- One of two upright cheeks that carry a quadcopter's camera between its floor and top plates; 1,000 a year.
- Datum: x from the frame centre, height from the floor's upper face, mm. The top plate's underside is at 42. Both plates are 3 thick.
- Each plate has openings 5.15 long and 2.15 wide for this part, centred at x = 87 and 95.5. The inner sides of the left and right cheeks' openings are 19.2 apart.
- The camera is 19 wide and pivots at x = 100.5, height 20, on its own M2 side screws. It tilts 0 to 40 degrees and is clamped by hand.
- The top plate must lift off by hand once its own screws are out, and nothing may stand proud of either plate.
- Vibration mustn't make the cheek rattle.

The floor and top plates already close on this part from both sides, so they can hold it without any screws. It is routed from 2 mm phenolic laminate, 42 mm high between its shoulders, with two tabs at each end.

The tabs are 5 mm wide in 5.15 mm openings, which gives a slip fit. They are 2.5 mm high, so they stay 0.5 mm below the plates' outer faces. Their tips are rounded by 0.4 mm to help the top plate find them.

A router can't cut a sharp inside corner, and a round one would hold the shoulder off its plate. A 1.6 mm hole in each of these corners clears it.

The pivot hole is 2.2 mm for the M2 screw. Tightening that screw clamps the tilt and also pulls the cheek inward against its openings, which stops the rattle. Both cheeks are the same flat shape.

The model, in FreeCAD:

```python
"""Camera plate. Lying flat: x as in the frame, y up from the floor's upper face. Its tabs stand in the floor and the top plate, which trap it.
The camera's own M2 screw passes through the pivot hole, clamps the tilt, and draws the tabs against the inner sides of their openings."""

import FreeCAD as App
import Part
from FreeCAD import Vector

CAMERA_T = 2
POST_L = 42
M2_CLEAR = 2.2
NOSE_X = 108.5
CAMERA_PIVOT = (100.5, 20)  # x, and height over the floor
CAMERA_BACK_X = 82.5
CAMERA_FRONT = [(NOSE_X, 0, 0), (116, 17, 4), (116, 23, 4), (107, POST_L, 0)]
TAB_X = (87, 95.5)  # set back, clear of a notch in the front edge of both plates
TAB_W = 5
TAB_H = 2.5
TAB_LEAD = 0.4
RELIEF_D = 1.6  # at the inside corners beside the tabs
RELIEF_OFFSET = 0.5  # from the corner to the drill, each way


def both_sides(x, y):
    return [(x, y), (x, -y)]


def four_corners(x, y):
    return both_sides(x, y) + both_sides(-x, y)


def rounded(corners):
    """A plate through the corners, each rounded by its own radius."""
    points = [Vector(x, y, 0) for x, y, r in corners]
    solid = Part.Face(Part.makePolygon(points + points[:1])).extrude(Vector(0, 0, CAMERA_T))
    for x, y, r in corners:
        if r:
            middle = Vector(x, y, CAMERA_T / 2)
            solid = solid.makeFillet(r, [e for e in solid.Edges if e.CenterOfMass.distanceToPoint(middle) < 1e-4])
    return solid


def hole(x, y, diameter):
    return Part.makeCylinder(diameter / 2, CAMERA_T + 2, Vector(x, y, -1))


TAB_RELIEFS = [(x + dx, POST_L / 2 + dy) for x in TAB_X
               for dx, dy in four_corners(TAB_W / 2 + RELIEF_OFFSET, POST_L / 2 + RELIEF_OFFSET)]

plate = rounded([(CAMERA_BACK_X, POST_L, 0), (CAMERA_BACK_X, 0, 0), *CAMERA_FRONT])
tabs = [rounded([(x - TAB_W / 2, -TAB_H, TAB_LEAD), (x + TAB_W / 2, -TAB_H, TAB_LEAD),
                 (x + TAB_W / 2, POST_L + TAB_H, TAB_LEAD), (x - TAB_W / 2, POST_L + TAB_H, TAB_LEAD)])
        for x in TAB_X]
plate = plate.multiFuse(tabs).removeSplitter()

for x, y in TAB_RELIEFS:
    plate = plate.cut(hole(x, y, RELIEF_D))
plate = plate.cut(hole(*CAMERA_PIVOT, M2_CLEAR))

result = plate
Part.show(result)
```
